On top of a cleaning robot a laser scanner turns and must see all round, while a cap above it takes the knocks. This part carries the cap. If the robot drives under a low edge, the cap is pushed sideways with 34 N.

Datum is the scanner's axis and the deck's top face. The scanner's head has a radius of 29.5 mm and is 19.5 mm high, and its beam leaves 11.5 mm up, through 7 mm openings. The deck has a 61 mm hole round it and, at a radius of 36.5 mm, three 2.5 mm holes at 90°, 210° and 330° for 2.2 mm screws from below. The cap's ceiling is 21.7 mm up; its skirt has an inner radius of 35.9 mm and ends 17.5 mm up. A trim ring starts at a radius of 40.3 mm. We build 200,000 robots a year.

Every support blocks some of the view, so the part is a low ring with a few thin posts. Five posts, 3.8 x 3.2 mm at their feet, stand at a radius of 34 mm and hide 5 x 3.2 / 214 = 7.5 % of the circle. They clear the turning head by 2.6 mm, fit inside the cap's skirt and are welded to its ceiling.

A sideways push of 34 N gives each post 6.8 N at 15.7 mm, or 6.8 x 15.7 / 5.3 = 20 MPa, where 5.3 mm³ allows for the posts' 1 mm corner radii. That suits PC-ABS, which also stands knocks.

The ring is 6 mm high, so its top stays below the beam. It is hollow from below, with walls of about 1.8 mm and a 2 mm top, to avoid sinks. Three 5 mm bosses inside it take the screws from under the deck. Everything draws straight up or down, so a plain two-plate mould does.

The model, in build123d:

```python
"""Turret base. z = 0 is the ground under the robot; the deck's top face, the datum for heights, is at z = 84."""

import math
from build123d import *

DRAFT, LOW_DRAFT = 1, 0.6
SCREWS = {2.2: (1.85, 2.5, 5), 2.9: (2.3, 3.3, 6.2), 3.5: (2.8, 3.9, 7.4)}  # thread: pilot, clearance, boss


def polar(r, degrees, about=(0, 0)):
    return about[0] + r * math.cos(math.radians(degrees)), about[1] + r * math.sin(math.radians(degrees))


DECK_TOP = 84
TURRET_TOP = 107.7
TURRET_POSTS = 5
TURRET_FOOT = 90


def rect(x, y, r=0):
    with BuildSketch(mode=Mode.PRIVATE) as sketch:
        with Locations((sum(x) / 2, sum(y) / 2)):
            size = abs(x[1] - x[0]), abs(y[1] - y[0])
            RectangleRounded(*size, r) if r else Rectangle(*size)
    return sketch.face()


def bar(at, wide, long, r=0, turn=0):
    return rect((-wide / 2, wide / 2), (-long / 2, long / 2), r).moved(Location(at, turn))


def disc(at, d):
    return Face(Wire.make_circle(d / 2, Plane((*at, 0))))


def discs(points, d):
    return [disc(at, d) for at in points]


def polygon(points, r=0):
    """r: one corner radius, or one for each point."""
    area = sum(a[0] * b[1] - b[0] * a[1] for a, b in zip(points, [*points[1:], points[0]]))
    face = Face(Wire.make_polygon(points if area > 0 else points[::-1]))
    for point, radius in zip(points, r if isinstance(r, (list, tuple)) else [r] * len(points)):
        if radius:
            face = face.fillet_2d(radius, [face.vertices().sort_by_distance(point)[0]])
    return face


def prism(outline, start, end, draft=DRAFT, along="z", r=0):
    """The outline, (x, y) along z, (x, z) along y or (y, z) along x, at its size at start and narrowing toward end, whose edge r rounds."""
    if along == "y":
        start, end = -start, -end
    solid = Solid.extrude(outline.moved(Pos(0, 0, start)), Vector(0, 0, end - start))
    if draft:
        sides = [face for face in solid.faces() if abs(face.normal_at().Z) < 0.01]
        solid = solid.draft(sides, Plane((0, 0, start), z_dir=(0, 0, end - start)), draft)
    if r:
        solid = solid.fillet(r, solid.faces().sort_by(Axis.Z, reverse=end < start)[-1].edges())
    return solid.moved({"x": Plane.YZ, "y": Plane.XZ, "z": Plane.XY}[along].location)


def pad(outlines, start, end, draft=DRAFT, along="z", mode=Mode.ADD, r=0):
    add([prism(o, start, end, draft, along, r) for o in (outlines if isinstance(outlines, list) else [outlines])], mode=mode)


def pocket(outlines, start, end, draft=DRAFT, along="z", r=0):
    pad(outlines, start, end, draft, along, Mode.SUBTRACT, r)


def holes(points, d, start, end, along="z", draft=0):
    pocket(discs(points, d), start, end, draft, along)


def pilots(points, screw, mouth, end, along="z"):
    holes(points, SCREWS[screw][0], mouth, end, along, 0.5)


def bosses(points, foot, top, screw=2.9, along="z", deep=None):
    """Screw bosses, cored from the top."""
    pad(discs(points, SCREWS[screw][2]), top, foot, -LOW_DRAFT, along)
    pilots(points, screw, top, top - math.copysign(deep or min(abs(top - foot) - 0.4, 3.7 * screw), top - foot), along)


def turned(points, r=0):
    """A solid of revolution about z from (radius, z) points."""
    return Solid.revolve(polygon(points, r).moved(Plane.XZ.location), 360, Axis.Z)


def turret_screws():
    return [polar(36.5, 90 + 120 * k) for k in range(3)]


with BuildPart() as base:
    add(turned([(30.5, DECK_TOP), (32.3, DECK_TOP), (32.5, TURRET_FOOT - 2), (38, TURRET_FOOT - 2), (38.4, DECK_TOP), (40.2, DECK_TOP), (39.8, TURRET_FOOT), (30.7, TURRET_FOOT)], [0, 0, 0, 0, 0, 0, 1.5, 0]))
    pad([bar(polar(34, 72 * k - 90), 3.8, 3.2, 1, 72 * k - 90) for k in range(TURRET_POSTS)], TURRET_FOOT - 1, TURRET_TOP - 2)
    bosses(turret_screws(), TURRET_FOOT - 1.5, DECK_TOP, 2.2, deep=5)

result = base.part
```
